Housing for a three-way rotary valve that passes honey and sauce. Datum: rotor axis, z = 0 at the ports, +z towards the crank.

- Rotor: plug 51.88 mm (z = −18 to 25) with 19.5 mm passages; tail 39.8 mm (to −28.5). O-rings 45 x 3.5 at z = 20.5 and 33 x 3.5 at −24.
- Bearings: 52 mm outside at z = 32 to 47; 40 mm at −47 to −35.
- The rotor pulls out towards +z with rings and bearings on, and no ring may be cut.
- A leak past a ring must show before it reaches a bearing.
- Welded necks end 36 mm from the axis: barrel 36/32 mm, hopper (up) 30/26, outlet (opposite the barrel) 25/21.
- Covers, 84 mm across, seat at z = ±48: three M5 each on a 34 mm radius.
- Support face 39 mm below the axis, M6 at z = ±24.
- 0.3 MPa; 300 N on the upper neck; washed at 80 °C.
- 500 a year.

I turn the body from 84 mm 304 bar and mill flats for the necks and the support. The bores are finished after welding, because weld heat pulls them out of round.

The bore is stepped, 52 then 40 mm, and both steps are cut from the crank end in one set-up, so the bearings line up. Flared lead-ins at the mouth and at the step guide the rings.

Ports are 20 mm, with countersinks that open flush into each neck's bore. Between flat and bore 10 mm of metal remains.

A 4 mm weep hole lies between each ring and its bearing. The front ring passes its hole whenever the rotor is pulled. It stands about 52.7 mm across, so I turn a 53 mm relief there with 21° ramps, and the ring clears the hole's edge.

The M5 threads are 12 mm deep. The M6 threads stop at 9 mm, since the core hole on the crank side already comes within about 2 mm of the bore.

The model, in FreeCAD:

```python
"""Valve body."""

from math import cos, radians, sin
import FreeCAD as App
import Part
from FreeCAD import Vector

PITCH = {3: 0.5, 4: 0.7, 5: 0.8, 6: 1, 8: 1.25, 10: 1.5, 12: 1.75}
VALVE_D = 84
VALVE_L = 96
VALVE_FLAT = 39
PORT_D = 20
PORT_SEAT = 36
PORT_FLAT = 50
NECKS, NECK_WALL = {0: 25, 90: 30, 180: 36}, 2  # outlet, inlet and barrel head, by their angle; each is butt-welded right through onto its flat
COVER_CIRCLE = 34
COVER_THREAD = 12
PEDESTAL_SCREWS = (-24, 24)
PEDESTAL_THREAD = 9
BEARING, TAIL_BEARING = (25, 52, 15), (17, 40, 12)  # 6205 and 6203, tight on the rotor and sliding in their H7 bores
VALVE_BORE, TAIL_BORE, BORE_STEP = BEARING[1], TAIL_BEARING[1], -18.4
BEARING_END = 47
PLUG = (-18, 25)
WEEP_D, WEEP_ANGLE, WEEPS = 4, 240, (28.5, -31.5)  # what passes a ring drips out before it reaches the bearing
WEEP_RELIEF_D, WEEP_RAMP = 53, 1.3  # the front weep opens into a relief, so that the rotor's ring passes clear of its edge


def turned(*profile):
    """Revolves a profile of (radius, z) about z."""
    points = [Vector(r, 0, z) for r, z in profile]
    face = Part.Face(Part.makePolygon(points + points[:1]))
    return face.revolve(Vector(0, 0, 0), Vector(0, 0, 1), 360)


def core_depth(d, depth):
    return depth + 1.6 * PITCH[d]


def drilled(body, point, way, d, depth):
    """A hole from the point, against the way that its surface faces."""
    return body.cut(Part.makeCylinder(d / 2, depth, point, way * -1))


def tapped(body, point, way, d, depth):
    """A blind thread, down from the point, with its core hole."""
    body = drilled(body, point, way, d, depth)
    return drilled(body, point, way, d - PITCH[d], core_depth(d, depth))


def polar(r, angle):
    return r * cos(radians(angle)), r * sin(radians(angle))


NECK_BORES = {angle: neck - 2 * NECK_WALL for angle, neck in NECKS.items()}
HALF = VALVE_L / 2
BEARING_AT = BEARING_END - BEARING[2]
VALVE_OUTSIDE = [(VALVE_D / 2 - 0.5, -HALF), (VALVE_D / 2, 0.5 - HALF), (VALVE_D / 2, HALF - 0.5), (VALVE_D / 2 - 0.5, HALF)]
VALVE_INSIDE = [(TAIL_BORE / 2 + 0.3, -HALF), (TAIL_BORE / 2, 0.8 - HALF), (TAIL_BORE / 2, BORE_STEP - 2), (TAIL_BORE / 2 + 0.7, BORE_STEP),
                (VALVE_BORE / 2, BORE_STEP), (VALVE_BORE / 2, HALF - 2), (VALVE_BORE / 2 + 0.7, HALF)]  # with a lead-in for each ring
WEEP_RELIEF = [(VALVE_BORE / 2, BEARING_AT), (WEEP_RELIEF_D / 2, BEARING_AT - WEEP_RAMP), (WEEP_RELIEF_D / 2, PLUG[1] + WEEP_RAMP), (VALVE_BORE / 2, PLUG[1])]
COVER_SCREWS = [polar(COVER_CIRCLE, a) for a in (90, 210, 330)]


def radial(d, angle, z=0):
    """A point on the diameter d, and the way outward."""
    return Vector(*polar(d / 2, angle), z), Vector(*polar(1, angle), 0)


body = turned(*VALVE_OUTSIDE, *VALVE_INSIDE[::-1]).cut(turned(*WEEP_RELIEF))
flat_depth = VALVE_D - 2 * VALVE_FLAT
body = body.cut(
    Part.makeBox(VALVE_D, flat_depth, VALVE_L, Vector(-VALVE_D / 2, -VALVE_D / 2 - flat_depth / 2, -HALF))
)

for angle, mouth in NECK_BORES.items():
    flat = Part.makeBox(VALVE_D, VALVE_D, PORT_FLAT, Vector(PORT_SEAT, -VALVE_D / 2, -PORT_FLAT / 2))
    body = body.cut(flat.rotated(Vector(0, 0, 0), Vector(0, 0, 1), angle))
    point, way = radial(2 * PORT_SEAT, angle)
    body = drilled(body, point, way, PORT_D, PORT_SEAT)
    body = body.cut(Part.makeCone(mouth / 2, 0, mouth / 2, point, way * -1))  # flush with the neck's bore

for z in WEEPS:
    body = drilled(body, *radial(VALVE_D, WEEP_ANGLE, z), WEEP_D, VALVE_D / 2)

for x, y in COVER_SCREWS:
    for s in (-1, 1):
        body = tapped(body, Vector(x, y, s * HALF), Vector(0, 0, s), 5, COVER_THREAD)

for z in PEDESTAL_SCREWS:
    body = tapped(body, Vector(0, -VALVE_FLAT, z), Vector(0, -1, 0), 6, PEDESTAL_THREAD)

result = body.removeSplitter()
Part.show(result)
```
